- This piece sets the height of a worn seat: it slides in a tube and carries the foot.
- Datum: the tube's mouth and centreline, at the shortest setting.
- Tube: guide lands 27.2 mm across at the mouth, 26.8 mm at the top; free depth 182 mm. Outside it is 37.5 mm.
- Travel: 120 mm, in steps of 30.
- A latch body 15.6 × 12.4 mm works to the rear at 171 mm up, moves 6.2 mm, and has a 6.8 mm spring behind it.
- A 3 mm screw reaches in from the front, 20 mm up, to within 11.5 mm of the centreline.
- Foot: seats 21 mm below the mouth on a 20 mm ring, 2 mm thick. It has a 10 mm square socket and a 5 × 12 mm screw, and must not turn.
- A link eye, 10.4 mm wide and 8.6 mm in radius, swings on a 5 mm pin 27 mm forward and 9 mm down.
- Floor load, at a sole 38.5 mm below the mouth: 704 N along the leg, 215 N across.
- Needed: 40,000 a year.

The worst case is the leg fully drawn out: 215 N acts 158 mm below the tube's mouth, or 34 N m. I mould it in PA6-GF30 and core it from front and rear down to a 3.4 mm web. This leaves two upright flanks and the front groove's walls to bear the bending, with light crossed ribs at the rear.

- **Length:** 181.5 mm above the collar, so 61.5 mm stays in the tube at the tallest setting.
- **Fit:** 26.5 mm across. Below the latch, flats 24.8 mm apart along the mould's parting keep flash clear of the bore.
- **Front groove:** takes the tube's screw as key and pull-out stop. It ends 0.6 mm past the last height, so the latch can drop in before the leg stops.
- **Collar:** 34 mm across and 20 mm high. It stops the leg at its shortest and carries a fork for the link, with a tab that ends the swing one way.
- **Foot:** a 10 mm square spigot, 8 mm long, keeps it from turning.

The model, in CadQuery:

```python
"""Inner leg."""

import math
import cadquery as cq

DRAFT = 0.6
PLAY = 0.25  # running fits, on the diameter or width
PIN_PLAY = 0.1  # a pin in the walls that carry it
LEAD_IN = 0.4
FORK_LEAD = (0.7, 1.2)  # the lead-in at a fork's mouth, across and deep
GATE_SINK = 0.5  # the room for a gate's stub on a piece that slides
STOP_SCREW = (3, 8, 5.3, 2, 1.34)
FOOT_SCREW = (5, 12, 8.8, 3.4, 2.24)
PILOT, TIP_ROOM = 0.84, 0.6  # a pilot hole's mouth, as a share of its screw; the room under a screw's tip
LONG_PIN = (5, 18.1, 8, 1.5)
PIN_CLIP = (4, 9, 0.7, 3.34)
CLIP_WALL = 3.3  # a pin that ends blind has its clip in a channel inside the fork, this far from its head
TUBE_END = -323
WINDOWS = 5
WINDOW_PITCH = 30
WINDOW_TOP_Z = -152
HEIGHT_OVERRUN = 0.6  # the leg's stop lies so far past the last window, so that the latch always drops in first
HEIGHT_TRAVEL = (WINDOWS - 1) * WINDOW_PITCH + HEIGHT_OVERRUN
KEY_SCREW_Z = -303
LEG_D, LEG_L, LEG_WEB, LEG_CORE_W, LEG_CELL, LEG_CELLS, LEG_RIB = 26.5, 181.5, 3.4, 14, 15, 8, 2
COLLAR_D, COLLAR_H = 34, 20
ANKLE_Y, ANKLE_Z, LUG_R, LUGS_W, LUG_T = 27, -9, 7.5, 19.4, 4.3
ANKLE_TAB = (20, -23)
BADGE_X, BADGE_W, SLOT_W, SLOT_PITCH, LEG_RING_D = 9.4, 10.4, 4, 6.4, 11
KEYWAY_W, POCKET_W, POCKET_X, POCKET_PITCH, POCKETS = 3.6, 3.4, 7.2, 32.8, 5
LEG_FLATS = 24.8  # over the flats along the mould's parting
LATCH_W = 11.8
LATCH_BACK, LATCH_FLANGE, LATCH_H, LATCH_TRAVEL = 2.8, 15.6, 12.4, 6.2  # its body is higher than its nose
LATCH_GATE_X, LATCH_GATE_ROOM = 5.9, (2.8, 3.6)  # the gate on its back, and the dimple that takes its stub
FOOT_SEAT_Z = -21
FOOT_SEAT_D = 19
SPIGOT_W = 10
SPIGOT_L = 8
FOOT_WASHER = (5.5, 18, 2)
LINK_EYE_R = 8.6


def tan(angle):
    return math.tan(math.radians(angle))


LATCH_Z = WINDOW_TOP_Z - TUBE_END
LATCH_POCKET_H = LATCH_H + PLAY + 2 * LATCH_TRAVEL * tan(DRAFT)  # at its mouth; the play is whole with the latch pressed right in


def across(points, half_width):
    """A (y, z) profile extruded to both sides of x = 0."""
    return cq.Workplane("YZ").polyline(points).close().extrude(half_width, both=True)


def wedge(width, root, tip):
    """An upright slab about x = 0 that is width wide at y = root and narrows by the draft toward y = tip."""
    a, b = width / 2, width / 2 - abs(tip - root) * tan(DRAFT)
    return cq.Workplane("XY").polyline([(-a, root), (a, root), (b, tip), (-b, tip)]).close().extrude(400, both=True)


def from_rear(y):
    """The workplane at y whose sketch is (x, z) and whose normal points to the rear."""
    return cq.Workplane("XZ", origin=(0, y, 0))


def drafted(workplane, depth, *sketches):
    """Sketches on that workplane, extruded along its normal (against it, if depth is negative) with draft."""
    return workplane.placeSketch(*sketches).extrude(depth, taper=DRAFT)


def rounded(width, height, radius, at=(0, 0)):
    return cq.Sketch().push([at]).rect(width, height).reset().vertices().fillet(radius).reset()


def lattice(width, height, rib, at):
    """The four pockets between two crossed ribs."""
    slope = math.atan2(height, width)
    run, rise = rib / 2 / math.sin(slope), rib / 2 / math.cos(slope)
    top, side = (height - rib) / 2, height / 2 - rise
    reach = (top - rise) * width / height
    cross = cq.Sketch()
    for s in (1, -1):
        cross = cross.polygon([(0, s * rise), (s * reach, s * top), (-s * reach, s * top), (0, s * rise)])
        cross = cross.polygon([(s * run, 0), (s * width / 2, -s * side), (s * width / 2, s * side), (s * run, 0)])
    return cross.moved(cq.Location((at[0], at[1], 0)))


def ankle_pin_hole():
    """The hole for the pin whose head bears on the fork's side, with its lead-in."""
    r, depth = (LONG_PIN[0] + PIN_PLAY) / 2, LONG_PIN[1] + 0.4
    return (
        cq.Workplane("XZ")
        .polyline([(0, 0), (r + LEAD_IN, 0), (r, -LEAD_IN), (r, -depth), (0, -depth)])
        .close()
        .revolve(360, (0, 0, 0), (0, 1, 0))
        .rotate((0, 0, 0), (0, 1, 0), 90)
        .translate((LUGS_W / 2, ANKLE_Y, ANKLE_Z))
    )


def make_fork():
    """Fork for the heel link, with the tab that ends its swing"""
    gap, tip = LUGS_W - 2 * LUG_T, ANKLE_Y + LUG_R
    lug = across(
        [(8, ANKLE_Z + LUG_R + 0.3), (tip, ANKLE_Z + LUG_R), (tip, ANKLE_Z - LUG_R), (8, ANKLE_Z - LUG_R - 0.3)], LUGS_W
    ).edges("|X").edges(">Y").fillet(LUG_R - 0.1)
    tab = across(
        [(12, 4 - COLLAR_H), (12, -COLLAR_H), (13.5, ANKLE_TAB[1]), ANKLE_TAB, (ANKLE_TAB[0], 4 - COLLAR_H)], LUGS_W
    )
    room = across(
        [(0, 5), (0, ANKLE_Z - LINK_EYE_R - 0.6), (tip + 1, ANKLE_Z - LINK_EYE_R - 1), (tip + 1, 5)], gap
    ).intersect(wedge(gap + 0.2, tip + 1, 0))
    # The lead-in at the mouth
    wide, deep = FORK_LEAD
    inner, outer = gap / 2 - wide, gap / 2 + 2 * wide
    mouth = (
        cq.Workplane("XY")
        .polyline([(inner, tip - 2 * deep), (outer, tip + deep), (-outer, tip + deep), (-inner, tip - 2 * deep)])
        .close()
        .extrude(-COLLAR_H)
    )
    # The clip's way into the fork: from the wall's remainder to so deep under the pin's head
    under = LUG_T + 2
    channel = drafted(
        from_rear(tip),
        LUG_R + PIN_CLIP[1] / 2 + 0.4,
        rounded(under - CLIP_WALL, PIN_CLIP[1] + 0.8, 0.3, (LUGS_W / 2 + 0.1 - (under + CLIP_WALL) / 2, ANKLE_Z)),
    )
    return lug.union(tab).intersect(wedge(LUGS_W + 0.33, 8, tip + 1)).cut(room).cut(mouth).cut(channel)


def make_inner_leg():
    r, collar, web, collar_z = LEG_D / 2, COLLAR_D / 2, LEG_WEB / 2, 0.5 - COLLAR_H / 2
    cells = [LATCH_Z - (k + 3) * LEG_CELL for k in range(LEG_CELLS)]
    leg = (
        cq.Workplane("XZ")
        .moveTo(0, -COLLAR_H)
        .lineTo(collar - 1.5, -COLLAR_H)
        .tangentArcPoint((collar, 1.5 - COLLAR_H), relative=False)
        .lineTo(collar, -0.1)
        .lineTo(r, 0)
        .lineTo(r, LEG_L - 1.4)
        .lineTo(r - 1, LEG_L - 0.4)
        .lineTo(3, LEG_L)
        .lineTo(0, LEG_L)
        .close()
        .revolve(360, (0, 0, 0), (0, 1, 0))
        .rotate((0, 0, 0), (0, 0, 1), -90)
    )
    edge = LEG_FLATS / 2 - r * tan(DRAFT)
    for s in (1, -1):
        flat = [(s * edge, -r), (s * LEG_FLATS / 2, 0), (s * edge, r), (s * collar, r), (s * collar, -r)]
        leg = leg.cut(cq.Workplane("XY").polyline(flat).close().extrude(LATCH_Z - LATCH_W / 2))

    # Fork for the heel link, with the tab that ends its swing
    gap = LUGS_W - 2 * LUG_T
    leg = leg.union(make_fork())
    leg = leg.cut(drafted(from_rear(collar + 0.2), collar + 0.2 - web, rounded(gap - 0.6, COLLAR_H - 5, 0.5, (0, collar_z))))
    leg = leg.cut(ankle_pin_hole())

    # Seat and spigot for the foot; the square keeps the sole's bevel to the front
    seat = cq.Workplane("XY", origin=(0, 0, FOOT_SEAT_Z))
    spigot = drafted(seat, -SPIGOT_L, rounded(SPIGOT_W, SPIGOT_W, 1.6)).faces("<Z").edges().chamfer(LEAD_IN)
    leg = leg.union(seat.circle(FOOT_SEAT_D / 2).extrude(2)).union(spigot)
    # The foot screw's hole, and the holes that core its seat
    screw_hole = (
        cq.Workplane("XY", origin=(0, 0, FOOT_SEAT_Z - SPIGOT_L))
        .circle(PILOT * FOOT_SCREW[0] / 2)
        .extrude(FOOT_SCREW[1] - FOOT_WASHER[2] + TIP_ROOM, taper=DRAFT)
    )
    cores = (
        cq.Workplane("XY", origin=(0, 0, FOOT_SEAT_Z))
        .pushPoints([(7.6, 0), (0, 7.6), (-7.6, 0), (0, -7.6)])
        .circle(2.2 / 2)
        .extrude(2.6, taper=DRAFT)
    )
    leg = leg.cut(screw_hole).cut(cores)

    # Rear: crossed ribs, a ring in one cell, upright ribs under the latch. The full flanks and the keyway's walls bear the bending
    ring_z, slots_z = cells[3], LATCH_Z - 1.5 * LEG_CELL
    back, depth = -r - 0.2, r + 0.2 - web
    foot_h = cells[-1] - LEG_CELL / 2
    slots_x = (-SLOT_PITCH, 0, SLOT_PITCH)
    rear = [lattice(LEG_CORE_W, LEG_CELL, LEG_RIB, (0, z)) for z in cells if z != ring_z]
    rear += [rounded(SLOT_W, 2 * LEG_CELL - 4, 1.8, (x, slots_z - 1)) for x in slots_x]
    rear += [rounded(SLOT_W, foot_h - 1.3, 1, (x, foot_h / 2 - 0.15)) for x in slots_x]
    leg = leg.cut(drafted(from_rear(back), -depth, *rear))

    spread = depth * tan(DRAFT)  # the ribs are so much thicker at the web, on each side
    boss = from_rear(-web).center(0, ring_z).circle(LEG_RING_D / 2 + spread).extrude(depth, taper=DRAFT)
    eye = from_rear(back).center(0, ring_z).circle(LEG_RING_D / 2 - LEG_RIB).extrude(-depth, taper=DRAFT)
    ring_cell = (
        from_rear(back)
        .center(0, ring_z)
        .rect(LEG_CORE_W, LEG_CELL - LEG_RIB)
        .extrude(-depth, taper=DRAFT)
        .cut(wedge(2 * LEG_RIB + 2 * spread, -web, back))
        .cut(boss)
    )
    leg = leg.cut(ring_cell).cut(eye)

    skin = cq.Workplane("XY").circle(LEG_D / 2 + 1).circle(LEG_D / 2 - 0.4).extrude(LEG_L)
    reliefs = [rounded(LEG_CORE_W + 0.4, LEG_CELL - LEG_RIB + 0.3, 0.5, (0, z)) for z in cells]
    leg = leg.cut(drafted(from_rear(back), -r, *reliefs).intersect(skin))

    # The collar's two crosses and the slot between them
    collar_depth = collar + 0.2 - web
    badge = [lattice(BADGE_W, COLLAR_H - 4.5, 1.4, (x, collar_z)) for x in (-BADGE_X, BADGE_X)]
    leg = leg.cut(drafted(from_rear(-collar - 0.2), -collar_depth, *badge))
    leg = leg.cut(
        from_rear(-collar - 0.2).center(0, collar_z).slot2D(COLLAR_H - 6, 5, 90).extrude(-collar_depth, taper=DRAFT)
    )

    # Front: a narrow cross in the collar on each side of the fork, and the keyway, whose upper end stops the leg, between plain pockets
    low = KEY_SCREW_Z - TUBE_END - 2.5
    high = KEY_SCREW_Z - TUBE_END + HEIGHT_TRAVEL + STOP_SCREW[0] / 2 + 0.1
    keyway = (
        from_rear(collar + 0.2)
        .center(0, (low + high) / 2)
        .rect(KEYWAY_W + 0.1, high - low)
        .extrude(collar_depth, taper=DRAFT)
    )
    front = [
        rounded(KEYWAY_W + 0.1, low - 5, 1, (0, low / 2)),
        rounded(KEYWAY_W + 0.1, LATCH_Z - high - 13, 1, (0, (high + LATCH_Z - 7) / 2)),
    ]
    front += [
        rounded(POCKET_W, POCKET_PITCH - 2, 1, (x, (k + 0.5) * POCKET_PITCH - 0.6))
        for x in (-POCKET_X, POCKET_X)
        for k in range(POCKETS)
    ]
    front += [lattice(5, COLLAR_H - 4.5, 1.2, (s * (LUGS_W + 5.6) / 2, collar_z)) for s in (-1, 1)]
    leg = leg.cut(keyway).cut(drafted(from_rear(collar + 0.2), collar_depth, *front))

    # The latch's pocket, whose floor seats the spring and has a dimple for the stub of the latch's gate
    floor = LATCH_BACK + LATCH_TRAVEL
    leg = leg.cut(drafted(from_rear(back), back - floor, rounded(LATCH_FLANGE + 0.8, LATCH_POCKET_H, 0.4, (0, LATCH_Z))))
    leg = leg.cut(drafted(from_rear(floor), -GATE_SINK, rounded(*LATCH_GATE_ROOM, 0.8, (LATCH_GATE_X, LATCH_Z))))
    return leg


result = make_inner_leg()
```
